This is the part of a table bell that the guest holds. An adult hand needs at least 85 mm of it, and it may weigh 40 g at most.

Take the bell's flat top as zero. An 8 mm spigot stands 8.8 mm above it on the axis. From the spigot an M4 rod runs on up to 101.5 mm. A cap nut on the rod clamps the handle to the bell with 410 N. The nut's foot is 9.6 mm across and its thread 8.4 mm deep; at least 5 mm must engage, with 1 mm spare.

When the bell lies on its side it rests on its lip, 49.5 mm below zero and 37.5 mm from the axis, and on your part. Someone may then lean anywhere on the handle with 100 N. Rooms are dry in winter and humid in summer. We need 5,000 a year.

The rod and nut allow a length between 94.1 and 96.5 mm; I take 95.5, which engages 6 mm of thread. The volume is about 24 cm³, some 65 g even in aluminium, so the handle is acacia at under 20 g. The grain runs lengthwise, where wood shrinks least and bears the clamp best.

It is turned against a tailstock, then stained and varnished. The 4.5 mm bore clears the rod and is drilled from both ends. An 8.2 mm socket, 10 mm deep, centres the handle on the spigot without touching its tip. Both end faces are flat and square to the bore: 18 mm across at the foot, 10.6 mm at the top, under the nut.

The grip swells to 23.5 mm at 77 mm up, above a 13.6 mm neck. The decorative grooves are 0.5 mm deep, and one cuts the neck to 12.6 mm. With 100 N there, and the table touching 83 mm up, the moment is 2,970 Nmm, or 15 MPa, which is low for this wood. Beads and a cove decorate the lower end.

The part in CadQuery (millimetres):

```python
"""Handle."""

import math

import cadquery as cq

HANDLE_L, FOOT_R, TIP_R = 95.5, 9, 5.3
BASE_BEAD_D, BASE_BEAD_H = 22.5, 6.5
FILLET_R = 9.5  # the narrow flats beside the cove
COVE_FROM, COVE_TO, COVE_DEPTH = 7.8, 14.8, 1.4
BEAD_FROM, BEAD_TO = 16, 22.3
RING_END, RING_SWELL = (8.7, 25.4), 0.5
NECK = (6.8, 38)
GRIP_D, GRIP_Z = 23.5, 77  # the large bead has the same diameter
HOLLOW_SHARE = 0.7  # of the rise from neck to grip
GROOVES, GROOVE_W, GROOVE_DEPTH = (34, 38, 75, 80), 0.6, 0.5
BORE_D = 4.5  # ISO 273 clearance for M4
SOCKET_D, SOCKET_DEPTH = 8.2, 10  # on the 8 mm spigot

GRIP = (GRIP_D / 2, GRIP_Z)
TIP = (TIP_R, HANDLE_L)
TURN = tuple(n + (g - n) * HOLLOW_SHARE for n, g in zip(NECK, GRIP))


def arc_x(start, end, z):
    """Radius at height z of the arc that leaves start parallel to the axis and runs to end."""
    dx, dz = end[0] - start[0], end[1] - start[1]
    r = (dx**2 + dz**2) / (2 * dx)
    return start[0] + r - math.copysign(math.sqrt(r**2 - (z - start[1]) ** 2), r)


def groove_floors():
    arcs = ((NECK, RING_END), (NECK, TURN), (GRIP, TURN), (GRIP, TIP))
    return [(arc_x(start, end, z) - GROOVE_DEPTH, z) for (start, end), z in zip(arcs, GROOVES)]


ring_to_neck_z = (RING_END[1] + NECK[1]) / 2
handle = (
    cq.Workplane("XZ")
    .moveTo(FOOT_R, 0)
    .threePointArc((BASE_BEAD_D / 2, BASE_BEAD_H / 2), (FILLET_R, BASE_BEAD_H))
    .lineTo(FILLET_R, COVE_FROM)
    .sagittaArc((FILLET_R, COVE_TO), COVE_DEPTH)
    .lineTo(FILLET_R, BEAD_FROM)
    .sagittaArc((FILLET_R, BEAD_TO), FILLET_R - GRIP_D / 2)
    .sagittaArc(RING_END, -RING_SWELL)
    .threePointArc((arc_x(NECK, RING_END, ring_to_neck_z), ring_to_neck_z), NECK)
    .tangentArcPoint(TURN, relative=False)
    .tangentArcPoint(GRIP, relative=False)
    .tangentArcPoint(TIP, relative=False)
    .lineTo(0, HANDLE_L)
    .lineTo(0, 0)
    .close()
    .revolve(360, (0, 0), (0, 1))
)

grooves = (
    cq.Workplane("XZ")
    .pushPoints([(x + GROOVE_DEPTH, z) for x, z in groove_floors()])
    .rect(2 * GROOVE_DEPTH, GROOVE_W)
    .revolve(360, (0, 0), (0, 1))
)

result = (
    handle.cut(grooves)
    .faces("<Z")
    .workplane(origin=(0, 0, 0))
    .cboreHole(BORE_D, SOCKET_D, SOCKET_DEPTH)
)
```
